- Servo gear wheel that carries its own pinion over a fixed boss. Datum: underside of the wheel, z up; mm.
- Driven by a 12-tooth pinion: module 0.3, 20°, shift +0.55, 9.45 away, teeth from z −0.4 to 1.8. Ratio 51:12, 60 N at stall, up to 1,255 rpm.
- The boss on its axis is 6.2 across and rises to z 3.5; a 0.2 shim on it carries the gear.
- Its pinion stands on the shim with a hardened stub from z 3.7 to 5.9: 12 teeth of module 0.3, shift +0.55, turned down to 3.9, root circle 3.18 with hob fillets. Torque 0.46 N·m.
- On the driving pinion's axis, a 6.3 pinion starts at z 1.8 and a 15.6 wheel at z 6.3.
- The motor's pinion ends at z −0.2.
- Greased and enclosed. Yearly need: 5,000.

A flat wheel cannot do this: the teeth must lie low, while the pinion's stub starts above a boss at z 3.5. So the wheel is a cup, upside down over the boss, with the teeth on its rim.

The cup is 9 across with a 6.8 bore, which gives a 1.1 wall and 0.3 of clearance round the boss. Its outside also clears the 6.3 pinion next to it. The toothed rim is 1.4 thick and ends below that pinion. It has 51 teeth, shifted inward by 0.55 to suit the mate.

The top 2.2 is solid but for a broached socket, 0.02 tight on the stub's tips and size on size on its flanks. Its 3.4 bore clears the root fillets, and a countersink guides the stub in. The part is 16MnCr5, turned from both sides, broached, hobbed and case-hardened.

The model, in CadQuery:

```python
"""Second wheel."""

import math
import cadquery as cq


class Gear:
    def __init__(self, module, teeth, shift, face, cut=0):
        self.module, self.teeth, self.shift, self.face = module, teeth, shift, face
        self.cut = cut  # pointed tips are turned back by so much of a module


class Stub:
    """A pinion's teeth, turned down to d, key it in its wheel's broached bore."""

    def __init__(self, d, bore, length):
        self.d, self.bore, self.length = d, bore, length


LEAD_IN = 0.3  # chamfer of the cup's top edge and of the socket's mouth
FIRST_WHEEL = Gear(0.3, 48, -0.55, 1.2)
FIRST_PINION, SECOND_WHEEL = Gear(0.3, 12, 0.55, 2.2, 0.1), Gear(0.3, 51, -0.55, 1.4)
SECOND_PINION, THIRD_WHEEL = Gear(0.3, 12, 0.55, 2.8, 0.1), Gear(0.3, 51, -0.55, 2.4)
THIRD_PINION = Gear(0.4, 13, 0.35, 4.5)
PRESSURE_ANGLE, THINNING = 20, 0.01  # each tooth is thinned for backlash
FIRST_STUB = Stub(3.9, 3.4, FIRST_WHEEL.face)
SECOND_STUB = Stub(FIRST_STUB.d, FIRST_STUB.bore, 2.2)  # one broach cuts the first and the second wheel
MOUTH_PLAY = 0.05  # a wheel's countersink opens beyond the stub
PRESS = 0.02
BUSH_FLANGE_T = 0.3
GAP = 0.3
CUP_D = 9
CUP_BORE = 6.8
WELL_DEPTH = 1.6
FIRST_Z = BUSH_FLANGE_T - WELL_DEPTH
SECOND_Z = GAP
THIRD_Z = FIRST_Z + FIRST_STUB.length + FIRST_PINION.face
THIRD_WHEEL_Z = THIRD_Z + THIRD_PINION.face
STACK_TOP = THIRD_WHEEL_Z + THIRD_WHEEL.face
CUP_TOP = STACK_TOP - SECOND_PINION.face


def tip_d(gear):
    return gear.module * (gear.teeth + 2 + 2 * gear.shift - 2 * gear.cut)


def polar(radius, angle):
    return radius * math.cos(angle), radius * math.sin(angle)


def tooth_point(gear, radius, middle, side):
    """The point of a tooth's involute flank at that radius; the tooth stands at the angle middle, side is -1 or 1."""
    pressure, pitch_d = math.radians(PRESSURE_ANGLE), gear.module * gear.teeth
    there = math.acos(min(pitch_d / 2 * math.cos(pressure) / radius, 1))
    thickness = gear.module * (math.pi / 2 + 2 * gear.shift * math.tan(pressure)) - THINNING
    angle = thickness / pitch_d + math.tan(pressure) - pressure - math.tan(there) + there
    return polar(radius, middle + side * angle)


def gear_outline(gear):
    root, tip = gear.module * (gear.teeth / 2 + gear.shift - 1.25), tip_d(gear) / 2
    base = gear.module * gear.teeth / 2 * math.cos(math.radians(PRESSURE_ANGLE))
    radii = [base + (tip - base) * share for share in (0, 0.15, 0.5, 1)]
    step = 2 * math.pi / gear.teeth
    outline = cq.Workplane("XY").moveTo(*tooth_point(gear, root, 0, -1))
    for i in range(gear.teeth):
        middle = i * step
        rising = [tooth_point(gear, radius, middle, -1) for radius in radii]
        falling = [tooth_point(gear, radius, middle, 1) for radius in reversed(radii)]
        outline = (
            outline.lineTo(*rising[0])
            .spline(rising[1:], includeCurrent=True)
            .threePointArc(polar(tip, middle), falling[0])
            .spline(falling[1:], includeCurrent=True)
            .lineTo(*tooth_point(gear, root, middle, 1))
            .threePointArc(polar(root, middle + step / 2), tooth_point(gear, root, middle + step, -1))
        )
    return outline.close()


def broach(pinion, stub):
    """The broach for a pinion's toothed stub: tight by PRESS on the round tips, which centre it, and size on size on the flanks, which key it."""
    return (
        gear_outline(pinion).extrude(-stub.length)
        .intersect(cq.Workplane("XY").circle((stub.d - PRESS) / 2).extrude(-stub.length))
        .union(cq.Workplane("XY").circle(stub.bore / 2).extrude(-stub.length))
    )


def stub_socket(pinion, stub):
    """What the broach and its countersink take out of a wheel; the cone centres the stub before the teeth meet. Origin: the mouth."""
    depth = LEAD_IN + MOUTH_PLAY
    cone = cq.Solid.makeCone(stub.d / 2 - LEAD_IN, stub.d / 2 + MOUTH_PLAY, depth, pnt=cq.Vector(0, 0, -depth))
    return broach(pinion, stub).union(cq.Workplane(obj=cone))


height = CUP_TOP - SECOND_Z
cup = cq.Workplane("XY").circle(CUP_D / 2).extrude(height).faces(">Z").edges().chamfer(LEAD_IN)
result = (
    gear_outline(SECOND_WHEEL).extrude(SECOND_WHEEL.face)
    .union(cup)
    .cut(cq.Workplane("XY").circle(CUP_BORE / 2).extrude(height - SECOND_STUB.length))
    .cut(stub_socket(SECOND_PINION, SECOND_STUB).translate((0, 0, height)))
)
```
